The roof of a racing quadcopter's body carries the battery and closes the cage over the electronics. Positions are from its centre, x across, nose towards −y.

- Eight 6 mm posts with M3 threads support it at (±26.5, ±82) and (±26.5, ±42.5) mm. Screw shoulders, 4 mm across, seat on top.
- An upright camera plate, 1.2 mm thick, reaches up at y = −70 with two 14 mm tabs at x = ±14.5. Between them its edge stands 0.2 mm above the posts, and this deck must hold it down.
- Propellers sweep to 31.5 mm from the centre line at y = ±82.
- A 20 mm strap holds the battery. Builders may also fit a board with M3 holes on a 30.5 mm square.
- One 8 mm aerial and two of 5 mm leave near the tail.

The battery presses with up to 20 N, a hand in the middle with 80 N. Mass matters. Yearly need: 1,000.

The hand load sets the thickness. Over the 85 mm between the inner posts, with 28 mm of width left beside the central hole and strap slots, 80 N gives (80 × 85 / 4) / (28 × 1.2² / 6) = 253 MPa in 1.2 mm sheet. That asks for a strong alloy: 7075-T6 is at half its yield.

Thin sheet also suits the camera plate. Screwed down, the deck bows over the 0.2 mm step like a leaf spring and presses on it with an estimated 60 N, still to be measured.

The outline is laser-cut, 170 mm long and 53 mm wide, with round ears at the posts. The ears reach 29.5 mm from the centre line, 2 mm short of the propellers. The tab slots are 1.4 mm wide, and their round ends relieve the tabs' corners. Strap slots are 22.5 mm long. A 10 mm hole between two of 6 mm passes the aerials, and large bay holes save mass.

CAD program (CadQuery, mm):

```python
"""Top deck."""

import math
import cadquery as cq

DECK_T = 1.2
BODY_W = 53
BLEND_R = 1
MOTOR_BASE = 164
MOUNT_SLOT_W = 3.2  # for M3
POST_D = 6
POST_ROWS = BODY_W  # the posts stand on the deck's edges
INNER_POST_PITCH = 85
POST_HOLE_D = 3.2  # close M3 clearance, which leaves a seat for the screw's shoulder
SLOT_W = 3
EYE_D = 6
CENTRE_HOLE_D = 19
BOARD_SLOT_SQUARES = (29, 43.5)  # the smallest and largest hole squares that the slots take
STRAP_ROWS = 38.5
STRAP_SLOT_L = 22.5
BAY_HOLE_PITCH = 80
BAY_HOLE_D = 18
BAY_SLOT_L = 45
SIDE_SLOT_ROWS = 34.5
SIDE_SLOT_PITCH = 88
SIDE_SLOT_L = 37
SIDE_EYE_PITCH = 23.5
AERIAL_Y = 71
AERIAL_HOLE_D = 10
AERIAL_EYE_PITCH = 26
CAMERA_Y = -70
CAMERA_W = 43
TAB_W = 14
TAB_PITCH = CAMERA_W - TAB_W
DECK_TAB_SLOT_W = 1.4
TAB_PLAY = 0.15  # by which a slot's straight flanks are longer than its tab


def corners(across, along):
    """The four corners of a rectangle about the origin."""
    return [(x * across / 2, y * along / 2) for y in (-1, 1) for x in (-1, 1)]


CORNER_POSTS = corners(POST_ROWS, MOTOR_BASE)
INNER_POSTS = corners(POST_ROWS, INNER_POST_PITCH)
STANDOFFS = CORNER_POSTS + INNER_POSTS
SIDE_SLOTS = corners(SIDE_SLOT_ROWS, SIDE_SLOT_PITCH)
SIDE_EYES = [(x, y + side * SIDE_EYE_PITCH / 2) for x, y in SIDE_SLOTS for side in (-1, 1)]


def on_sides(edge, reach):
    """Whether an upright edge is on a long side of the deck, within reach of its middle."""
    centre = edge.Center()
    return abs(abs(centre.x) - BODY_W / 2) < 1e-6 and abs(centre.y) < reach


# Deck with a round ear at every post
deck = (
    cq.Workplane("XY")
    .rect(BODY_W, MOTOR_BASE)
    .extrude(DECK_T)
    .rarray(1, MOTOR_BASE, 1, 2)
    .slot2D(POST_ROWS + POST_D, POST_D)
    .extrude(DECK_T)
    .rarray(1, INNER_POST_PITCH, 1, 2)
    .slot2D(POST_ROWS + POST_D, POST_D)
    .extrude(DECK_T)
    .edges("|Z")
    .filter(lambda e: on_sides(e, MOTOR_BASE / 2))
    .fillet(BLEND_R)
)

# Cable hole, board slots and strap slots in the middle of the deck
near, far = (side * math.sqrt(2) for side in BOARD_SLOT_SQUARES)
deck = (
    deck.pushPoints([(0, 0)])
    .circle(CENTRE_HOLE_D / 2)
    .cutBlind(DECK_T)
    .polarArray((near + far) / 4, 45, 360, 4)
    .slot2D((far - near) / 2 + MOUNT_SLOT_W, MOUNT_SLOT_W)
    .cutBlind(DECK_T)
    .rarray(STRAP_ROWS, 1, 2, 1)
    .slot2D(STRAP_SLOT_L, SLOT_W, 90)
    .cutBlind(DECK_T)
)

# Lightening holes and tie slots of the front and rear bays
deck = (
    deck.rarray(1, BAY_HOLE_PITCH, 1, 2)
    .circle(BAY_HOLE_D / 2)
    .cutBlind(DECK_T)
    .rarray(1, BAY_HOLE_PITCH, 1, 2)
    .slot2D(BAY_SLOT_L, SLOT_W, 90)
    .cutBlind(DECK_T)
    .pushPoints(SIDE_SLOTS)
    .slot2D(SIDE_SLOT_L, SLOT_W, 90)
    .cutBlind(DECK_T)
    .pushPoints(SIDE_EYES)
    .circle(EYE_D / 2)
    .cutBlind(DECK_T)
)

# Slots for the tabs of the camera plate; the flanks guide the tabs, and the round ends relieve the tabs' corners
deck = (
    deck.pushPoints([(-TAB_PITCH / 2, CAMERA_Y), (TAB_PITCH / 2, CAMERA_Y)])
    .slot2D(TAB_W + TAB_PLAY + DECK_TAB_SLOT_W, DECK_TAB_SLOT_W)
    .cutBlind(DECK_T)
)

# Aerial holes in the tail
deck = (
    deck.pushPoints([(0, AERIAL_Y)])
    .circle(AERIAL_HOLE_D / 2)
    .cutBlind(DECK_T)
    .pushPoints([(-AERIAL_EYE_PITCH / 2, AERIAL_Y), (AERIAL_EYE_PITCH / 2, AERIAL_Y)])
    .circle(EYE_D / 2)
    .cutBlind(DECK_T)
)

deck = deck.pushPoints(STANDOFFS).circle(POST_HOLE_D / 2).cutBlind(DECK_T)

result = deck
```
